The foot joins an upright bracket to the carriage of a horizontal slide; a vertical slide with a cantilevered load hangs on the bracket's front. Datum: centre of the carriage's top, x toward the front; mm.

- Carriage, 120 square: M6 threads at x ±20, y ±25; 6 mm dowels at y ±35, standing 7 proud.
- Upright, 10 thick and 110 wide, at x 50–60: M4 threads in its lower edge at y ±14 and ±42; 4 mm dowels at y ±28, 6 proud.
- Two gussets, 10 thick, centred on y ±50, from x −35 to 50: M4 threads in their lower edges at x −10 and 27.
- The vertical slide's back lies in the plane x 60 and must seat on the upright only.
- Load: 160 N down and 25 N m tipping forward.
- The bracket must return to the same direction after removal.
- 100 a year.

Tipping loads the rear carriage screws most. With the front edge as pivot they stand 80 behind it, so each takes at most 25,000 / (2 × 80) ≈ 160 N. Strength is no issue, and the thickness follows from the screw heads.

I mill the foot from 10 mm 6061-T6 plate, 110 wide. M6 heads sink 6.5 from above and leave 3.5 of metal; M4 heads sink 5 from below, since the foot lies flat on the carriage. The upright and gussets are pulled down onto the top face.

The front edge stops at x 59.7, set back 0.3, so the vertical slide can't touch it. For each pair of dowels there is one slip hole, 0.02 over, and one slot, 0.04 over, drawn out along the line of the pair. The hole locates and the slot sets direction, without needing a perfect pitch.

CAD program (build123d, mm):

```python
"""Foot. Here x runs forward from its rear edge, which lies at x -35 from the brief's datum; z 0 is its underside, on the carriage's top."""

from collections import namedtuple
from functools import cache
from build123d import *

SLIDE_W = 120
EDGE = 0.5  # edge chamfers, and the room past a dowel's end in a blind hole
DOWEL, STACK_DOWEL, DOWEL_PLAY, DOWEL_LEAD = (4, 12), (6, 14), 0.02, 0.3
DOWEL_SLOT_RUN, DOWEL_SLOT_OVER = 1, 0.02  # the second slip hole of a pair is milled so much longer and wider, and takes up the error of their pitch
STACK_DOWELS = 70
EDGE_DOWELS = 56
GRID = 25
INNER_ROW = 20
PLATE_T = 10
BRACKET_W = 110
FOOT_L = 95
SET_BACK = 0.3  # of the front edge, so that the vertical slide meets only the upright
GUSSET_Y = (BRACKET_W - PLATE_T) / 2
GUSSET_FOOT_HOLES = (25, 62)
EDGE_ROW = (-42, -14, 14, 42)
CLEARANCE = {2.5: 2.9, 3: 3.4, 4: 4.5, 5: 5.5, 6: 6.6}
SEAT_D = {3: 6, 4: 7.5, 5: 9.5, 6: 11}
SINK = {3: 3.5, 4: 5, 5: 5.5, 6: 6.5}
REAM_STOCK, REAM_ROOM = 0.2, 1  # a reamed hole is drilled so much smaller and deeper
Z = Vector(0, 0, 1)
Holes = namedtuple("Holes", "note at way d depth through tap thread seat_d seat sink ream slotted", defaults=(False, 0, 0, 0, 0, 0, False, False))


def bolt_holes(note, size, at, way, depth, seat=None):
    """Clearance holes, counterbored for cap screws."""
    return Holes(note, at, way, CLEARANCE[size], depth, True, seat_d=SEAT_D[size], seat=SINK[size] if seat is None else seat)


def slip_holes(note, dowel, at, way, through=0):
    """Reamed to slip over the dowels: the first hole locates, and the second, a slot, clocks."""
    d, length = dowel
    return Holes(note, at, way, d + DOWEL_PLAY, through or length / 2 + EDGE, bool(through), sink=d + 2 * DOWEL_LEAD, ream=True, slotted=True)


def dowel_slot(holes, lead=0):
    """The second of two slip holes, drawn out along the line that joins them."""
    first, second = map(Vector, holes.at)
    with BuildSketch(Plane(second, x_dir=second - first, z_dir=holes.way), mode=Mode.PRIVATE) as slot:
        SlotCenterToCenter(DOWEL_SLOT_RUN, holes.d + DOWEL_SLOT_OVER + 2 * lead)
    return slot.sketch


def drill(*patterns):
    """Cuts hole patterns from the part that is being built."""
    for h in patterns:
        steps = [(d / 2, -deep) for d, deep in ((h.seat_d, h.seat), (h.tap, h.thread), (h.d, h.depth * (h.depth > h.thread))) if deep]
        if h.ream and not h.through:
            steps.append(((h.d - REAM_STOCK) / 2, -h.depth - REAM_ROOM))
        outline, z = [(0, 0)], 0
        for r, floor in steps:
            outline, z = outline + [(r, z), (r, floor)], floor
        if h.sink:
            outline[1:2] = [(h.sink / 2, 0), (h.d / 2, (h.d - h.sink) / 2)]
        tool = Solid.revolve(Face(Wire.make_polygon([(r, 0, at) for r, at in outline + [(0, z)]])), 360, Axis.Z)
        with Locations(*[Plane(p, z_dir=-h.way) for p in h.at]):
            add(tool, mode=Mode.SUBTRACT)
        if h.slotted:
            extrude(dowel_slot(h), h.depth, mode=Mode.SUBTRACT)
            extrude(dowel_slot(h, DOWEL_LEAD), DOWEL_LEAD, taper=45, mode=Mode.SUBTRACT)


def rims(part, axis=Axis.Z, ends=(0, -1)):
    """The outer edges of a part's end faces."""
    levels = part.faces().filter_by(axis).group_by(axis)
    return [e for k in ends for f in levels[k] for e in f.outer_wire().edges()]


def grid(xs, ys, z):
    return [(x, y, z) for k, y in enumerate(ys) for x in (list(xs)[::-1] if k % 2 else xs)]


def pair(apart, middle=0):
    return [middle - apart / 2, middle + apart / 2]


FOOT_PLAN = [(0, -BRACKET_W / 2), (FOOT_L - SET_BACK, -BRACKET_W / 2), (FOOT_L - SET_BACK, BRACKET_W / 2), (0, BRACKET_W / 2)]
FOOT_HOLES = dict(
    carriage=bolt_holes("Y carriage", 6, grid(pair(2 * INNER_ROW, FOOT_L - SLIDE_W / 2), pair(2 * GRID), PLATE_T), -Z, PLATE_T),
    edges=bolt_holes("gussets and upright", 4, grid(GUSSET_FOOT_HOLES, pair(2 * GUSSET_Y), 0) + grid([FOOT_L - PLATE_T / 2], EDGE_ROW, 0), Z, PLATE_T),
    datum=slip_holes("dowels of the Y carriage", STACK_DOWEL, grid([FOOT_L - SLIDE_W / 2], pair(STACK_DOWELS), 0), Z, PLATE_T),
    dowels=slip_holes("dowels of the upright", DOWEL, grid([FOOT_L - PLATE_T / 2], pair(EDGE_DOWELS), PLATE_T), -Z),
)


def plate_outline(corners):
    with BuildSketch(mode=Mode.PRIVATE) as plan:
        Polygon(*corners, align=None)
    return plan.sketch


def plate(outline, thickness, holes, window=None):
    with BuildPart() as piece:
        extrude(outline, thickness)
        chamfer(rims(piece), EDGE)
        if window:
            extrude(window, thickness, mode=Mode.SUBTRACT)
        drill(*holes.values())
    return piece.part


@cache
def make_foot():
    return plate(plate_outline(FOOT_PLAN), PLATE_T, FOOT_HOLES)


result = make_foot()
```
